- Job: turns the guard that closes under a robot vacuum's wet mop before it crosses carpet.
- Driven gear: a toothed ring on the guard, module 0.8, 58 teeth, 20 degree pressure angle, no profile shift, 2.8 mm wide.
- Shaft centres are 34.4 mm apart.
- Driver: a gearmotor with a 3 mm D shaft, 2.5 mm across the flat. It reaches 6.5 mm from the motor's face; the ring's teeth lie 3.4 to 6.2 mm from that face.
- Torque is 0.08 N m in normal work and 0.2 N m when the guard meets its stops. The guard swings 115 degrees in about 0.6 s, both ways.
- Splashes of mop water; no grease can be relied on.
- One per robot, 200,000 a year.

The centre distance fixes the tooth count: 2 x 34.4 / 0.8 = 86 teeth in all, less 58 leaves 28. The ring is unshifted, so this gear is too.

At the stops the teeth carry 0.2 N m / 11.2 mm = 18 N. Over the ring's 2.8 mm of width that is about 23 MPa at the tooth root, which PA6-GF30 bears without grease. The gear is 3.8 mm wide, so the ring's teeth stay covered when the motor sits a few tenths off.

A solid disc of this size would shrink unevenly and pull the teeth out of round. A groove 2 mm deep between hub and rim leaves walls of about 2 mm.

The bore is 3.06 mm with its flat at 2.55 mm. That slides over the shaft with room for adhesive, and the flat carries the torque. The mould is a plain two-part tool with the gate on the hub.

The part in CadQuery (millimetres):

```python
"""Cover pinion. z = 0 is its grooved face, which looks toward the motor and sits 3 mm from the motor's face."""

from math import acos, cos, degrees, pi, radians, sin, sqrt, tan
import cadquery as cq

FACE = 3.8
D_BONDED = (3.06, 2.55)
SHIELD_GEARS = (0.8, 28, 58)


def polar(r, angle):
    return (r * cos(radians(angle)), r * sin(radians(angle)))


def flatted(d, across):
    """A shaft or bore with one flat."""
    flat = across - d / 2
    x = sqrt((d / 2) ** 2 - flat**2)
    return cq.Workplane("XY").moveTo(-x, flat).threePointArc((0, -d / 2), (x, flat)).close()


def teeth(module, count, shift=0):
    """A spur gear of 20 degrees with a tooth on +x, and 0.2 modules of backlash in a pair."""
    pitch, alpha = module * count / 2, radians(20)
    root, tip, base = pitch + (shift - 1.25) * module, pitch + (shift + 1) * module, pitch * cos(alpha)

    def half(r):
        roll = acos(min(base / r, 1))
        return degrees((pi / 2 + 2 * shift * tan(alpha) - 0.1) / count + tan(alpha) - alpha - tan(roll) + roll)

    flanks = [
        [polar(r, k * 360 / count + way * half(r)) for r in (root, pitch + shift * module, tip)[::-way]]
        for k in range(count)
        for way in (-1, 1)
    ]
    start, middle, end = flanks[0]
    profile = cq.Workplane("XY").moveTo(*start).threePointArc(middle, end)
    for start, middle, end in flanks[1:]:
        profile = profile.lineTo(*start).threePointArc(middle, end)
    return profile.close()


def dish(module, count, hub, depth):
    """Cores a wheel out between its hub and its rim."""
    return cq.Workplane("XY").circle((module * (count - 3.1) - 3.4) / 2).circle(hub / 2).extrude(depth)


result = (
    teeth(*SHIELD_GEARS[:2])
    .extrude(FACE)
    .cut(flatted(*D_BONDED).extrude(FACE))
    .cut(dish(*SHIELD_GEARS[:2], 7, 2))
)
```
